Each flank of a drone's centre frame needs a panel that takes knocks for the flat aluminium beam behind it and finishes its look; two per aircraft make 16,000 a year. Measured from the middle of the beam's outer face, with y forward and z up, the panel lies between two decks 84 mm apart and between an arm root at y = −108 and a latch at y = 65, and is held by M4 threads in the beam's 3 mm web at y = −70 and 32, z = ±16. It carries no flight load, but meets boots, crates, sun, pesticide and the daily hose.

Knocks and pesticide point to a tough moulding, and glass-filled nylon serves both sides with one tool, since the panel is symmetrical top to bottom. It is 162 by 83 mm, which leaves 0.5 mm to each deck.

A flat sheet would drum and dent, so the panel is a hollow pillow 13 mm deep with 2.5 mm walls. Four fields are sunk into it, with hollow upright ribs between them. The fields' floors are 3 mm thick and lie directly on the beam. The four screws pass through the two end fields, so they clamp solid plastic against metal and don't bend the hollow shell, and their heads sit below the panel's face. Everything draws in one direction; the fields' sides slope 10 degrees.

The part in CadQuery (millimetres):

```python
"""Side panel. x runs forward along the beam, as the brief's y does; the beam's outer face is y = 0, and the panel stands out from it toward -y."""

import cadquery as cq

SIDES = (1, -1)
WALL = 2.5
ROUND = 1.2
FRAME_H = 84
PANEL_Y, PANEL_DEEP, PANEL_FLOOR, PANEL_FIELD, PANEL_FIELDS = (-100, 62), 13, 3, (24, 56), range(-70, 33, 34)  # ribbed panel on each side of the frame
PANEL_SCREWS = [(y, s * 16) for y in (PANEL_FIELDS[0], PANEL_FIELDS[-1]) for s in SIDES]


def slab(w, h, r):
    return cq.Sketch().rect(w, h).vertices().fillet(r)


def side_panel_form(inset):
    """A rounded pillow with four sunk fields, which leave upright ribs between them."""
    wide, high = PANEL_FIELD
    length, height = PANEL_Y[1] - PANEL_Y[0] - 2 * inset, FRAME_H - 1 - 2 * inset
    form = (
        cq.Workplane("XZ", origin=(sum(PANEL_Y) / 2, 0, 0))
        .placeSketch(slab(length, height, 14 - inset))
        .extrude(PANEL_DEEP - inset, taper=3)
        .faces("<Y")
        .edges()
        .fillet(9 - inset)
    )
    field_end = WALL if inset else -PANEL_FLOOR
    field = (
        cq.Workplane("ZX", origin=(0, -PANEL_DEEP, 0))
        .placeSketch(slab(high + 2 * inset, wide + 2 * inset, 6 + inset))
        .extrude(field_end + PANEL_DEEP, taper=10)
        .faces(">Y")
        .edges()
        .fillet(ROUND)
    )
    for x in PANEL_FIELDS:
        form = form.cut(field.translate((x, 0, 0)))
    rims = [e for rim in form.faces("<Y").val().innerWires() for e in rim.Edges()]
    return form.newObject(rims).fillet(ROUND + WALL - inset)


screw_holes = cq.Workplane("XZ").pushPoints(PANEL_SCREWS).circle(4.5 / 2).extrude(PANEL_FLOOR)

result = side_panel_form(0).cut(side_panel_form(WALL)).cut(screw_holes)
```
